A breaker trips on short circuit when its coil pulls in a plunger. All the pole's current flows through this coil.

- The plunger must move at some current between 160 and 320 A. It needs about 1,140 ampere-turns, plus an allowance for leakage.
- The coil surrounds a plastic tube of 6.6 mm diameter, inside a steel yoke with 14.9 mm between its ends. The yoke's back stands 5.9 mm from the tube's axis. On the other, open side its upper end reaches 5 mm from the axis.
- Both ends leave on the open side, away from the yoke's back. The lower one lies on a flat copper strip, whose top is 0.3 mm above the inside of the yoke's lower end, across the axis, and ends 8 mm out. The upper one turns parallel to the axis and lies against an upright plate whose face is 8 mm out.
- Both ends are welded.
- Steady current 32 A; the loss should stay below 0.8 W.
- Turns must be insulated from each other and from the yoke. 1,500,000 a year.

Turns are limited by the yoke and wire size by the loss. I wind 2.4 mm enamelled copper wire at 9.2 mm mean diameter. That clears the tube by 0.1 mm all round and just fits in front of the yoke's back.

With 4.5 turns, 1,140 ampere-turns come at about 250 A, and 320 A gives 1,440, so leakage may take about a fifth. At 2.6 mm pitch the coil is 14.1 mm long in the 14.9 mm yoke. One more turn would need 16.7 mm.

The half turn matters: it brings the second end out on the same open side as the first, but on the other side of the tube. That end bends up at 2.5 mm radius, just more than the wire's own diameter, and runs 3 mm straight for its weld.

The yoke sets this bend: it starts 4.3 mm out, which leaves 0.2 mm between the copper and the edge of the yoke's upper end, and puts the weld 8 mm out. An easier bend of 3 mm radius, from 3.8 mm out, would reach the same weld but pass that edge at 0.03 mm, about the thickness of the enamel, which the edge could rub through. The bend must also keep its enamel when the end is stripped.

About 150 mm of wire has 0.57 mohm, which loses 0.6 W at 32 A. The ends are stripped for welding.

The model, in CadQuery:

```python
"""Coil."""

import math

import cadquery as cq

COIL_R = 4.6
COIL_WIRE = 2.4
COIL_PITCH = 2.6
COIL_TURNS = 4.5
LEAD_LOW, LEAD_HIGH, LEAD_R, LEAD_UP = 8, 4.3, 2.5, 3  # the bend clears the yoke's edge by 0.2


def wound(wire, r, pitch, turns, legs):
    """Left-hand coils with two straight legs."""
    arcs = round(2 * turns)
    helix = cq.Wire.makeHelix(pitch, pitch * turns / arcs, r, lefthand=True)
    arc = cq.Workplane("XZ", origin=(r, 0, 0)).circle(wire / 2).sweep(helix, isFrenet=True)
    first = cq.Workplane("XZ", origin=(r, 0, 0)).circle(wire / 2).extrude(-legs[0])
    last = (
        cq.Workplane("XZ", origin=(r, 0, 0))
        .circle(wire / 2)
        .extrude(legs[1])
        .rotate((0, 0, 0), (0, 0, 1), -360 * turns)
        .translate((0, 0, pitch * turns))
    )
    part = first
    for i in range(arcs):
        part = part.union(
            arc.rotate((0, 0, 0), (0, 0, 1), -360 * turns * i / arcs).translate((0, 0, pitch * turns * i / arcs))
        )
    return part.union(last)


end = (-COIL_R, LEAD_HIGH, COIL_PITCH * COIL_TURNS)
bend = (
    cq.Workplane("YZ", origin=end)
    .moveTo(0, 0)
    .threePointArc(
        (LEAD_R * math.sin(math.pi / 4), LEAD_R * (1 - math.cos(math.pi / 4))),
        (LEAD_R, LEAD_R),
    )
    .lineTo(LEAD_R, LEAD_R + LEAD_UP)
)
lead = cq.Workplane("ZX", origin=end).circle(COIL_WIRE / 2).sweep(bend)

result = wound(COIL_WIRE, COIL_R, COIL_PITCH, COIL_TURNS, (LEAD_LOW, LEAD_HIGH)).union(lead)
```
